Design the two-blade propeller that turns anticlockwise, seen from above, on a toy quadcopter. There are two of this hand per toy, so 200,000 a year.

It has to lift 0.44 N at 5,300 rpm on 5.5 mN m or less. Datum: rotor axis, z up from the body's seam, mm. It stands on a 4.5 shoulder at z 19, over a spigot that ends at z 27.1. At its foot the spigot is 3.7 across, with a flat 1.55 from the axis; round and flat both taper inward by 0.6° a side toward the top. A 1.4 × 5 pan-head screw, head 2.7 across, goes down the axis with its seat at z 28.2.

Neighbouring rotors are 160 away. A guard rim begins at radius 75, and its spokes reach z 22 at radius 68. A motor cap stands to z 17.5 out to radius 21. The toy is 78 high overall and its seam lies 47.7 above the floor, which allows z 30.3.

Expect knocks against furniture and fingers.

At 5,300 rpm the shaft delivers 5.5 mN m × 555 rad/s = 3.05 W. A 135 mm disc needs an ideal 1.6 W for 0.44 N, so the blades may waste nearly half. That is realistic for small, thick ones, and 25 mm is still left between neighbouring tips.

Polypropylene bends in a knock instead of breaking. Injection moulding gives the twisted, cambered blade in one shot. The pitch falls from about 22° at 17 mm radius, where the chord is widest at 19 mm, to 10° near the tip, because the tip moves faster. The blade thins from 1.4 mm at the root to 0.85 mm. Its edges are blunt, 0.75 mm, so that the mould fills.

The 5.4 mm hub has a D-shaped socket that takes the torque, with 0.05 mm of clearance. A 1 mm floor under the screw's head holds the propeller down, and the head sits sunk in a 3 mm recess. The flat crown round it gives room for the sprue.

CAD program (CadQuery, mm):

```python
"""Propeller A."""

import math
import cadquery as cq

DRAFT = 0.6
PRESS = 0.05
SMALL_CLEAR_D = 1.6
HUB_D, HUB_Z, HUB_TOP = 5.4, 19, 30.3
HUB_CROWN = (7.6, 4.8)  # a flat for the sprue
HUB_SEAT, HUB_FLOOR = 28.2, 1.0
SPIGOT_D, SPIGOT_FLAT = 3.7, 1.55  # the flat drives the propeller, whose screw only holds it down
PROP_HEAD_D = 3
BLADE = ((0, 3.3, 29.2, -3.3, 29.2, 0, 1.4), (4, 4.2, 29.6, -3.3, 28.5, 0.1, 1.4), (8.5, 5.8, 29.9, -5, 26.5, 0.7, 1.2),
         (14.5, 5.9, 29.9, -11.6, 22.7, 1.4, 1.0), (17, 5.9, 29.9, -12, 22.7, 1.4, 1.0), (64.5, 4.8, 29.6, -5.8, 27.7, 0.6, 0.9),
         (66.6, 4, 29.6, -5.6, 27.8, 0.5, 0.9), (67.5, 2, 29.7, -4.4, 28.1, 0.3, 0.85))
BLADE_LAND = 0.75  # blunt edges, so that the mould fills


def lean(height, draft=DRAFT):
    return abs(height) * math.tan(math.radians(draft))


def post(d, z0, z1, draft=DRAFT):
    """A round boss or core pin, d across at z0, narrowing toward z1 (widening, if the draft is negative)."""
    cone = cq.Solid.makeCone(d / 2, d / 2 - lean(z1 - z0, draft), z1 - z0, cq.Vector(0, 0, z0))
    return cq.Workplane(obj=cone)


def blade_line(row, hand, edge, middle):
    """A cambered line from leading to trailing edge, lifted by edge at its ends and by middle at half chord."""
    _, y0, z0, y1, z1, camber, _ = row
    crest = (z0 + z1) / 2 + 2 * (camber + middle) - edge
    return [(hand * y0, z0 + edge), (hand * (y0 + y1) / 2, crest), (hand * y1, z1 + edge)]


def blade_section(row, hand):
    top, under = (blade_line(row, hand, way * BLADE_LAND / 2, way * row[-1] / 2) for way in (1, -1))
    return (
        cq.Workplane("YZ", origin=(row[0], 0, 0))
        .moveTo(*top[0])
        .bezier(top)
        .lineTo(*under[-1])
        .bezier(under[::-1])
        .close()
        .val()
    )


def spigot(grow):
    """The round with a flat that drives the propeller; grow widens it into the socket."""
    top = HUB_SEAT - HUB_FLOOR
    flat = SPIGOT_FLAT + grow
    side = (
        cq.Workplane("XZ")
        .polyline([(-SPIGOT_D, HUB_Z), (flat, HUB_Z), (flat - lean(top - HUB_Z), top), (-SPIGOT_D, top)])
        .close()
        .extrude(SPIGOT_D, both=True)
    )
    return post(SPIGOT_D + 2 * grow, HUB_Z, top).intersect(side)


def head_recess():
    return post(PROP_HEAD_D, HUB_SEAT, HUB_TOP + 1, -1)


hand = 1

blade = cq.Workplane(obj=cq.Solid.makeLoft([blade_section(row, hand) for row in BLADE], True))
crown = cq.Workplane("XY", origin=(0, 0, BLADE[0][2])).slot2D(*HUB_CROWN).extrude(HUB_TOP - BLADE[0][2])
bore = cq.Workplane("XY", origin=(0, 0, HUB_Z)).circle(SMALL_CLEAR_D / 2).extrude(HUB_TOP - HUB_Z)

prop = (
    blade.union(blade.rotate((0, 0, 0), (0, 0, 1), 180))
    .union(post(HUB_D, HUB_Z, BLADE[0][2], -DRAFT))
    .union(crown)
    .cut(spigot(PRESS))
    .cut(head_recess())
    .cut(bore)
)

result = prop
```
